A depth camera watches the floor beside a cleaning robot. It needs a housing on the curved right shoulder, where the push handle meets the body. Origin: floor under the middle of the drive axle.

- Camera face: centred 269 mm to the right, 74 mm behind and 767 mm up. It looks 43 degrees below level, turned 46 degrees forward from straight outward.
- Camera: front 92 × 19 mm with corners R7, a rim 95 × 22 mm that lies on the outside, with sealing foam tape under it that holds the camera, and a body 62 × 17 mm reaching 20 mm in. It weighs 70 g.
- Shoulder: a smooth ABS surface with an opening 66 × 30 mm centred 82 mm behind and 777 mm up, its long side falling 38 degrees toward the rear as the camera's does, through which camera and cable reach inward.
- Nothing may stand more than 300 mm from the centreline.
- No visible screws. Spray and wiping.
- 1,000 a year.

The housing is a small shell that must follow a freeform surface and hold the camera at a compound angle. I mould it in ABS, the shoulder's own material, so that it can be glued on with no screws showing.

The shell is 2.5 mm thick, built of flat faces with outer edges rounded to 4 mm. Its back is open and trimmed to the shoulder with only a 0.06 mm gap at the handle, enough for a thin glue line. Against the body it stands 0.4 mm off.

The mould opens straight outward, but the camera face is turned 59 degrees from that direction. The window still needs no slide. Its upper long edge and upper corners face inward and are shaped by the core, the lower ones face outward and are shaped by the cavity. A slant from edge to edge would lock in the corners, so core and cavity must change over within the straight part of the short ends, 19.4 - 2 × 7.2 = 5 mm. Through the 2.5 mm wall that makes a step at 27 degrees to the face, where the draw lies at 31: the two shut off only 4 degrees off the draw, which is tight but enough. So I mould the window in, and save a milling cut on every pod. Its short ends lie along the draw and are drawn without draft: they must open out by 1 degree, less than 0.1 mm, before the tool is made.

The window is 92.4 × 19.4 mm, 0.2 mm clear all round, and the camera's rim covers its edge.

The model, in build123d:

```python
"""Pod right."""

import math
from functools import cache
from itertools import accumulate
from build123d import *

BELT_Z = 204
SHOULDER_Z = 776
CREASE_Z = 800
BROW_Z = 872
TOP_Z = 878
BELT = ((0, 444), (65, 439), (125, 423), (178, 398), (212, 367), (237, 325), (255, 270), (266, 190), (268, 80), (265, -20), (251, -92), (210, -148), (145, -185), (70, -204), (0, -209))
BODY_ROWS = (
    (BELT_Z, BELT),
    (SHOULDER_Z, ((0, 426), (62, 420), (118, 404), (165, 379), (199, 348), (224, 312), (241, 266), (252, 190), (254, 80), (251, -20), (239, -88), (204, -144), (143, -182), (70, -202), (0, -207))),
    (CREASE_Z, ((0, 424), (61, 418), (115, 402), (160, 377), (191, 346), (215, 308), (230, 263), (240, 190), (242, 80), (240, -20), (228, -85), (196, -139), (139, -177), (68, -198), (0, -203))),
    (BROW_Z, ((0, 330), (49, 328), (94, 321), (131, 309), (156, 292), (173, 267), (183, 236), (194, 175), (201, 80), (202, -20), (195, -77), (173, -121), (124, -147), (61, -159), (0, -161))),
    (TOP_Z, ((0, 318), (47, 316), (90, 309), (125, 298), (148, 283), (164, 261), (174, 233), (185, 174), (192, 80), (193, -20), (186, -75), (166, -115), (120, -139), (59, -151), (0, -153))),
)
SPANS = (0, 2, 6, 8, 11, 14)  # the points at which one face of the skin ends and the next begins
HANDLE = ((190, 110, 228, 110, 740, 786), (205, 45, 246, 45, 758, 799), (213, -20, 257, -22, 762, 814), (210, -80, 254, -88, 696, 828), (202, -128, 244, -140, 728, 842),
          (189, -176, 229, -194, 773, 856), (164, -214, 195, -246, 802, 867), (125, -233, 140, -273, 814, 871), (65, -240, 68, -281, 817, 872), (0, -241, 0, -282, 817, 872))
GRIP = ((0.48, -1), (0.84, -0.7), (1, 0), (0.88, 0.74), (0.48, 1), (0.1, 0.74), (0, 0), (0.13, -0.7))  # its section, in parts of the width and of the height from the seam
HANDLE_DRAFT = 0.03
SEAM_Z = 786
SEAM_SLOPE = 0.22
CAMERA_FACE = (92, 19)
POD = Plane((269, -74, 767), x_dir=(0, -0.79, -0.61), z_dir=(0.51, 0.525, -0.68))  # face of the right shoulder camera
POD_T = 2.5
POD_TOP = 807


def oblong(width, height, r, at=(0, 0), angle=0):
    with BuildSketch() as sketch:
        with Locations(at):
            if 2 * r >= min(width, height):
                Circle(width / 2) if width == height else SlotOverall(max(width, height), min(width, height), rotation=angle + 90 * (height > width))
            else:
                RectangleRounded(width, height, r, rotation=angle)
    return sketch.sketch


def prism(outline, start, end, plane=Plane.XY, draft=0):
    """An outline on a plane, from one height to another; it narrows on the way by the draft."""
    with BuildPart() as block:
        face = plane.offset(start).from_local_coords(outline.face() if outline.face().normal_at().Z > 0 else -outline.face())
        extrude(face if end > start else -face, amount=abs(end - start), taper=draft)
    return block.part


def faceted(faces, wall, r=0):
    """What lies behind all the faces (point, outward normal), a wall further in, with rounded edges."""
    with BuildPart() as block:
        with Locations(faces[0][0]):
            Box(600, 600, 600)
        for point, normal in faces:
            split(bisect_by=Plane(point, z_dir=normal).offset(-wall), keep=Keep.BOTTOM)
        if r > wall + 0.2:
            fillet(block.edges(), r - wall)
    return block.part


def half_curve(points, steps):
    ends = [Vector((points[1] - points[0]).length / steps[1], 0, 0), Vector(-(points[-1] - points[-2]).length / (steps[-1] - steps[-2]), 0, 0)]
    return Edge.make_spline(points, ends, parameters=steps, scale=False)


@cache
def skin_wires(rows, wall):
    """The outlines of a skin, moved in by a wall; each point lies on the mitre of the two bands that meet there."""
    grid = [[Vector(x, y, z) for x, y in half] for z, half in rows]
    steps = [0, *accumulate((b - a).length for a, b in zip(grid[0], grid[0][1:]))]
    wires = []
    for k, row in enumerate(grid):
        curve, moved = half_curve(row, steps), []
        for i, point in enumerate(row):
            along = Vector(curve.geom_adaptor().DN(steps[i], 1))
            below = (point - grid[k - 1][i]).cross(along).normalized() if k else Vector(0, 0, -1)
            above = (grid[k + 1][i] - point).cross(along).normalized() if k < len(grid) - 1 else Vector(0, 0, 1)
            moved.append(point - (below + above) * (wall / (1 + below.dot(above))))
        curve = half_curve(moved, steps)
        ways = [Vector(curve.geom_adaptor().DN(step, 1)) for step in steps]
        spans = [Edge.make_spline(moved[a:b + 1], [ways[i] * (steps[b] - steps[a]) for i in (a, b)], parameters=[(step - steps[a]) / (steps[b] - steps[a]) for step in steps[a:b + 1]], scale=False)
                 for a, b in zip(SPANS, SPANS[1:])]
        wires.append(Wire([*spans, *(span.mirror(Plane.YZ).reversed() for span in spans[::-1])]))
    return wires


@cache
def skin(wall=0, rows=BODY_ROWS):
    return Solid.make_loft(skin_wires(rows, wall), ruled=True)


def patched(grid):
    """A smooth solid through a grid of points, each row a closed section that stands upright at its widest, in bicubic patches."""
    count, last = len(grid[0]), len(grid) - 1

    def arms(before, point, after, upright=False):
        back, ahead = point - before, after - point
        drafts = [Vector(leg.X, leg.Y).normalized() * (HANDLE_DRAFT * (other.Z < point.Z)) for leg, other in ((back, before), (ahead, after))]
        ways = [(Vector(0, 0, math.copysign(1, ahead.Z)) + draft if upright else back.normalized() + ahead.normalized()).normalized() for draft in drafts]
        return point - ways[0] * (back.length * 0.35), point + ways[1] * (ahead.length * 0.35)

    rings = [[p for i, point in enumerate(row) for back, ahead in [arms(row[i - 1], point, row[(i + 1) % count], GRIP[i][1] == 0)] for p in (back, point, ahead)] for row in grid]
    net = []
    for k, ring in enumerate(rings):
        before = rings[k - 1] if k else [2 * p - q for p, q in zip(ring, rings[1])]
        after = rings[k + 1] if k < last else [2 * p - q for p, q in zip(ring, rings[-2])]
        shifts = [[arm - ring[j] for arm in arms(before[j], ring[j], after[j])] for j in range(1, 3 * count, 3)]
        net += [[p + shifts[j // 3][0] for j, p in enumerate(ring)], ring, [p + shifts[j // 3][1] for j, p in enumerate(ring)]]
    faces = [Face.make_bezier_surface([[(row * 2)[j + n] for n in range(4)] for row in net[k:k + 4]]) for k in range(1, 3 * last, 3) for j in range(1, 3 * count, 3)]
    caps = [Face(Wire([Edge.make_bezier(*(ring * 2)[j:j + 4]) for j in range(1, 3 * count, 3)])) for ring in (rings[0], rings[-1])]
    return Solid(Shell(faces + caps))


@cache
def handle_form(wall):
    stations = [*HANDLE, *((-a, b, -c, d, low, top) for a, b, c, d, low, top in HANDLE[-2::-1])]
    grid = [[Vector(a + (c - a) * u, y, seam + v * (top - seam if v > 0 else seam - low)) for u, v in GRIP for y in [b + (d - b) * u] for seam in [SEAM_Z - SEAM_SLOPE * y]] for a, b, c, d, low, top in stations]
    moved = []
    for k, row in enumerate(grid):
        moved.append([])
        for i, point in enumerate(row):
            ahead = (grid[k + 1][i] - point).normalized() + (point - grid[k - 1][i]).normalized() if 0 < k < len(grid) - 1 else Vector(0, 1 if k else -1, 0)
            around = (row[(i + 1) % len(row)] - point).normalized() + (point - row[i - 1]).normalized()
            point = point + ahead.cross(around).normalized() * wall
            moved[k].append(point if GRIP[i][1] else Vector(point.X, point.Y, SEAM_Z - SEAM_SLOPE * point.Y))
    return patched(moved)


@cache
def pod_form(wall):
    faces = (((0, 0, 0), (0, 0, 1)), ((0, -19, 0), (0, -0.975, -0.22)), ((-57, -19, 0), (-0.89, -0.38, -0.25)), ((57, -19, 0), (0.98, -0.1, 0.15)), ((0, 20, 0), (0, 0.45, 0.89)))
    return faceted([*((POD.from_local_coords(p), POD.from_local_coords(n) - POD.origin) for p, n in faces), ((228 - 2 * wall, 0, 0), (-1, 0, 0)), ((285, 0, POD_TOP), (0.1, 0, 1))], wall, 4)


@cache
def pod_seat(more=0):
    """The shoulder on which the right pod lies."""
    with BuildPart() as seat:
        add(skin(-0.4 - more))
        add(handle_form(-0.06 - more))
    return seat.part


def pod_window():
    return POD, oblong(CAMERA_FACE[0] + 0.4, CAMERA_FACE[1] + 0.4, 7.2), -POD_T - 0.3, 1


@cache
def make_pod_right(routed=True):
    plane, outline, inner, outer = pod_window()
    with BuildPart() as pod:
        add(pod_form(0))
        add(pod_form(POD_T), mode=Mode.SUBTRACT)
        add(pod_seat(), mode=Mode.SUBTRACT)
        if routed:
            add(prism(outline, inner, outer, plane), mode=Mode.SUBTRACT)
    return pod.part


result = make_pod_right()
```
